A drive wheel's bearing housing bolts up into the frame from below, against two faces at ±45°. We need the piece that it bolts to. It also carries the girder's lower flange up and over the wheel.

Measure from the axle's centre. Pads 255 × 76 × 8 lie between housing and seat, and their upper faces are 188 from the axle. Each pad runs from 40 above to 215 below the foot of the perpendicular. One M24 bolt a side passes 175 below that foot. A 15 thick wall stands on the seat, cut to suit it and open at the nuts for 78 along the slope; the bolts lie in the wall's plane. A flange 100 wide meets the seat 377 ahead of the axle, and a wider plate 377 behind it. Both are 15 thick, with their tops 80 below the axle. The wall stands 7.5 off the flange's middle.

The housing pushes up with 100 kN. Expect dust, grease and some rain. Yearly need: 120.

The flange has to turn two slopes and a peak. Two plates would put a weld at the peak, so I bend one strip of 15 mm S235 once, to 90°. The inside radius is 65 mm, over four times the thickness, which this plate takes cold.

The strip is 100 mm wide, like the flange ahead of it. Each leg measures 533 mm from the outside corner, which brings its end down to the flange or plate it meets.

Each leg takes 100 / (2 cos 45°) = 71 kN. It passes through the pad into the wall above, which bears on about 176 mm beside the nut's opening: 71,000 / (15 × 176) = 27 MPa.

The 26 mm bolt holes sit 7.5 mm off the middle, in the wall's plane, so the bolts pull straight into it. They are drilled through the pads after welding, because a bend and a weld would both shift holes cut in the flat.

The model, in FreeCAD:

```python
"""Wheel seat. The lower flange where it rises over a drive wheel; the bearing box bears on a pad under each leg.

Drawn with one leg's upper face down on z = 0 and the other leg standing at -x; the axle runs along y, at x = -63.5 and z = 203.
"""

import math

import FreeCAD as App
import Part
from FreeCAD import Vector

PLATE = 15
FLANGE_W = 100
FLANGE_OUT = 50
FLANGE_Y = FLANGE_W / 2 - FLANGE_OUT - PLATE / 2  # where the web stands on a flange, from the flange's middle
SEAT_N, SEAT_S, SEAT_R, SEAT_BOLT_S = 188, 330, 65, 175  # square to a 45 degree seat, and down it, from the axle
SEAT_TOP = SEAT_N + PLATE
HOLE = {3: 3.4, 4: 4.5, 5: 5.5, 6: 6.6, 8: 9, 10: 11, 12: 13.5, 16: 17.5, 20: 22, 24: 26}  # ISO 273, medium

SEAT_LEG, SEAT_HOLE = SEAT_TOP + SEAT_S, SEAT_TOP + SEAT_BOLT_S

edge = SEAT_R + PLATE
x0, x1 = -SEAT_LEG / 2, SEAT_LEG / 2
y0 = -FLANGE_W / 2


def bend(r, start, end):
    """A quarter arc of radius r about the bend's axis, from start to end."""
    d = r * math.sqrt(0.5)
    return Part.Arc(start, Vector(x0 + edge - d, y0, edge - d), end).toShape()


outer_foot = Vector(x0 + edge, y0, 0)
outer_leg = Vector(x0, y0, edge)
inner_leg = Vector(x0 + PLATE, y0, edge)
inner_foot = Vector(x0 + edge, y0, PLATE)

profile = Part.Wire([
    bend(edge, outer_foot, outer_leg),
    *Part.makePolygon([
        outer_leg,
        Vector(x0, y0, SEAT_LEG),
        Vector(x0 + PLATE, y0, SEAT_LEG),
        inner_leg,
    ]).Edges,
    bend(SEAT_R, inner_leg, inner_foot),
    *Part.makePolygon([
        inner_foot,
        Vector(x1, y0, PLATE),
        Vector(x1, y0, 0),
        outer_foot,
    ]).Edges,
])
seat = Part.Face(profile).extrude(Vector(0, FLANGE_W, 0))

seat = seat.cut([
    Part.makeCylinder(HOLE[24] / 2, PLATE, Vector(SEAT_HOLE - SEAT_LEG / 2, FLANGE_Y, 0)),
    Part.makeCylinder(HOLE[24] / 2, PLATE, Vector(-SEAT_LEG / 2, FLANGE_Y, SEAT_HOLE), Vector(1, 0, 0)),
])

result = seat
Part.show(result)
```
